- Holds two inductive switches that report when a lifting shaft has reached its top and its bottom position.
- Datum: the shaft's axis, level, 74 above a steel floor plate.
- Two cams on the shaft, 30 apart along it, sweep a radius of 36. Each switch looks level at the axis from 2 beyond that.
- Switches: M12 x 1, 42 long, with the cable at the rear.
- Free space: from 38 to 150 from the axis, where a wall stands. The cables need some of it.
- Load: the switches' own weight and the jolts of a vehicle at 1 m/s over rail joints.
- Inside a closed steel body.
- Yearly need: 100.

Two light switches need a stiff upright and a foot, so the bracket is one strip of S235, 3 thick, laser-cut, folded once and tapped. It is welded to the floor plate.

The upright stands 58 from the axis. A switch then passes 20 through it to reach its place 2 off the cam, and about as much stays behind for its lock nut and cable.

Both holes are tapped M12 x 1 at the axis's height, 30 apart like the cams. Three turns in the sheet are enough to set the gap by turning the switch, and the nut then locks it. The upright is 64 wide and 92 high, which leaves 11 of steel outside each hole and 12 above.

The 30 foot points away from the shaft, so nothing reaches into the cams' sweep.

CAD program (build123d, mm):

```python
"""Switch bracket. The origin lies midway between the switches, on the upright's face toward the shaft: 58 beside the shaft's axis and 60 below it. y points away from the shaft, z up."""

from functools import cache
from build123d import *

UP = (0, 0, 1)
RIGHT = (1, 0, 0)
NEAR = (0, -1, 0)
BOTTOM = -22
SKIN = 3
BELLY_T = 8
FLOOR = BOTTOM + BELLY_T
WHEEL_D = 120
AXLE_Z = WHEEL_D / 2
SWITCH_X = (140, 170)


def at(x, y, z, axis=UP, key=None):
    """A place whose z lies along axis and whose x lies along key."""
    return Location(Plane((x, y, z), x_dir=key or (UP if axis[0] else RIGHT), z_dir=axis))


def holes(places, d, depth):
    with Locations(*places):
        Hole(d / 2, depth)


def folded(plane, points, t, r):
    """The section of a sheet that lies to the left of the points, folded at each with the inside radius r."""
    line = [Vector(*p) for p in points]
    lefts = [Vector(0, 0, 1).cross((b - a).normalized()) for a, b in zip(line, line[1:])]
    other = [line[0] + lefts[0] * t, *(p + (a + b) * t / (1 + a.dot(b)) for p, a, b in zip(line[1:], lefts, lefts[1:])), line[-1] + lefts[-1] * t]
    with BuildSketch() as section:
        Polygon(*line, *reversed(other), align=None)
        for k in range(1, len(line) - 1):
            inward = lefts[k - 1].cross(lefts[k]).Z > 0
            fillet(section.vertices().sort_by_distance(line[k])[0], r + t * inward)
            fillet(section.vertices().sort_by_distance(other[k])[0], r + t * (not inward))
    return plane * section.sketch


@cache
def make_switch_bracket():
    with BuildPart() as bracket:
        extrude(folded(Plane.YZ, [(0, AXLE_Z + 18), (0, FLOOR), (30, FLOOR)], SKIN, SKIN), 32, both=True)
        holes([at(x - sum(SWITCH_X) / 2, 0, AXLE_Z, NEAR) for x in SWITCH_X], 12, SKIN)
    return bracket.part


result = make_switch_bracket()
```
